- The floor of a narrow optical housing; it keeps laser parts in line and carries a scan head at its front.
- Datum: x from the beam, y back from the housing's front, z up from the underside. The beam runs at z 57.
- Ends: 8 mm plates at y 0 and y 447, each with M4 screws at x ±47.5, z 6 and 30. The front plate takes two 4 mm pins at x ±30, z 5.
- Below: a shelf with M6 screws at x ±25, y 42 and 177, and grooves for 4 mm pins at x 0, y 20 and 185.
- Inside: mounts screwed from below; an isolator from y 100 to 370.
- An M20 cable socket through the floor at (-23, 390).
- Protective earth: a lug inside, on an M4 screw in the floor at (25, 390).
- Cover: held by M3 screws through the sides at y 170 and 385, z 22.
- Room: x ±56, beside a handwheel.
- Load: 30 N, 153 mm ahead of the front.
- 30 a year.

Everything on the beam line needs one straight floor, and both ends need threads. A U-shaped 6063 extrusion gives both along its length. It is 105 mm wide and 36 mm high, with 10 mm floor and sides. At about 13 m a year the die pays back slowly, but milling each base from solid would waste most of the block.

The profile is cut to 439 mm, and its ends are milled square in the same holding as the isolator mount's pin seats. Small round channels in the sides become the M4 end threads.

The 10 mm floor takes M6 threads from below and sinks the heads of the optics' M4 screws, so the underside lies flat on the shelf. The sides end 21 mm below the beam, which leaves the optics open to hand and tool once the cover is off. The head's moment is only 30 x 0.153 = 4.6 N m.

The model, in CadQuery:

```python
"""Housing base."""

import cadquery as cq

PITCH = {3: 0.5, 4: 0.7, 5: 0.8, 6: 1.0, 8: 1.25, 16: 2.0}
CLEAR = {3: 3.4, 4: 4.5, 5: 5.5, 6: 6.6, 8: 9}
SUNK_HEAD = 2.24  # ISO 10642 head, in diameters
LEAD_IN = 0.5
PIN_D = 4
PIN_SEAT = 6
HOUSING_L = 455
HOUSING_W = 105
HOUSING_END_T = 8
BASE_H = 36
BASE_T = 10
BASE_L = HOUSING_L - 2 * HOUSING_END_T
BASE_PORTS = [(s * 47.5, z) for s in (-1, 1) for z in (6, 30)]
HOOD_SCREW_Y, HOOD_SCREW_Z = (170, 385), 22  # the cover's screws, through both sides
HOUSING_SCREWS = [(s * 25, y) for s in (-1, 1) for y in (42, 177)]
FRONT_PINS, SHELF_PINS, SADDLE_PINS = [(-30, 5), (30, 5)], [(0, 20), (0, 185)], [(-24, 11), (24, -11)]
FLOOR_SOCKET = (-23, 390)
FLOOR_SOCKET_D = 20
SADDLE_Y = 148
SADDLE_HOLES = (48, 20)
COMBINER_Y = 68
WEDGE_HOLES = [(-13, 4), (5, 17)]
POINTER_X = 21
POINTER_HOLES = [(0, -8), (0, 8)]
PANEL_PLAY = 0.4
HOUSING_EARTH = (25, 390)


def below(points):
    """Points of the floor as seen on the underside, whose y axis runs to the front."""
    return [(x, -y) for x, y in points]


def pin_tool(d, depth, tip):
    """A pin hole with its lead-in, mouth at the origin; tip is the drill's profile past the reamer."""
    r = d / 2
    profile = [(0, 0), (r + LEAD_IN, 0), (r, -LEAD_IN), (r, -depth), *tip]
    return cq.Workplane("XZ").polyline(profile).close().revolve(360, (0, 0, 0), (0, 1, 0)).val()


def reamed(d, depth):
    """A blind pin hole with its lead-in; the drill goes deeper than the reamer."""
    r = round(d - 0.2, 1) / 2
    return pin_tool(d, depth, [(r, -depth), (r, -depth - 2.5), (0, -depth - 2.5)])


def jig_reamed(d, depth):
    """A blind pin hole whose reamer stops just short of the drill's point."""
    r, floor = round(d - 0.2, 1) / 2, depth + 0.5
    return pin_tool(d, depth, [(r, -depth), (r, -floor), (0, -floor - 0.6 * r)])


SADDLE_SCREWS = [(0, s * SADDLE_HOLES[1] / 2) for s in (-1, 1)]
INNER_SCREWS = [
    *((x, SADDLE_Y + y) for x, y in SADDLE_SCREWS),
    *((x, COMBINER_Y + y) for x, y in WEDGE_HOLES),
    *((POINTER_X + x, COMBINER_Y + y) for x, y in POINTER_HOLES),
]

pin_seat = reamed(PIN_D, PIN_SEAT)
jig_pin_seat = jig_reamed(PIN_D, PIN_SEAT)

front = cq.Workplane("XZ", origin=(0, HOUSING_END_T, 0))
floor_top = cq.Workplane("XY", origin=(0, SADDLE_Y, BASE_T))
underside = cq.Workplane(cq.Plane((0, 0, 0), (1, 0, 0), (0, 0, -1)))

channel = (
    cq.Workplane("XY", origin=(0, HOUSING_END_T, BASE_T))
    .box(HOUSING_W - 2 * BASE_T, BASE_L, BASE_H - BASE_T, centered=(True, False, False))
    .edges("|Y and <Z")
    .fillet(3)
)

base = (
    cq.Workplane("XY", origin=(0, HOUSING_END_T, 0))
    .box(HOUSING_W, BASE_L, BASE_H, centered=(True, False, False))
    .edges("|Y and <Z")
    .fillet(3)
    .cut(channel)
)

base = base.copyWorkplane(front).pushPoints(BASE_PORTS).hole(4 - PITCH[4])
for way, y in ((-1, HOUSING_END_T), (1, HOUSING_L - HOUSING_END_T)):
    end = cq.Workplane(cq.Plane((0, y, 0), (-way, 0, 0), (0, way, 0)))
    base = base.copyWorkplane(end).pushPoints(BASE_PORTS).hole(4, 10)

base = (
    base.copyWorkplane(underside)
    .pushPoints(below(HOUSING_SCREWS))
    .hole(6, BASE_T)
    .pushPoints(below([FLOOR_SOCKET]))
    .hole(FLOOR_SOCKET_D + PANEL_PLAY, BASE_T)
    .pushPoints(below([HOUSING_EARTH]))
    .hole(4, BASE_T)
    .pushPoints(below(INNER_SCREWS))
    .cskHole(CLEAR[4], SUNK_HEAD * 4, 90, BASE_T)
    .pushPoints(below(SHELF_PINS))
    .cutEach(lambda loc: jig_pin_seat.moved(loc), True)
    .copyWorkplane(floor_top)
    .pushPoints(SADDLE_PINS)
    .cutEach(lambda loc: pin_seat.moved(loc), True)
    .copyWorkplane(front)
    .pushPoints(FRONT_PINS)
    .cutEach(lambda loc: jig_pin_seat.moved(loc), True)
)

for s in (-1, 1):
    side = cq.Workplane(cq.Plane((s * HOUSING_W / 2, 0, HOOD_SCREW_Z), (0, 1, 0), (s, 0, 0)))
    base = (
        base.copyWorkplane(side)
        .pushPoints([(y, 0) for y in HOOD_SCREW_Y])
        .cskHole(CLEAR[3], SUNK_HEAD * 3, 90, BASE_T)
    )

result = base
```
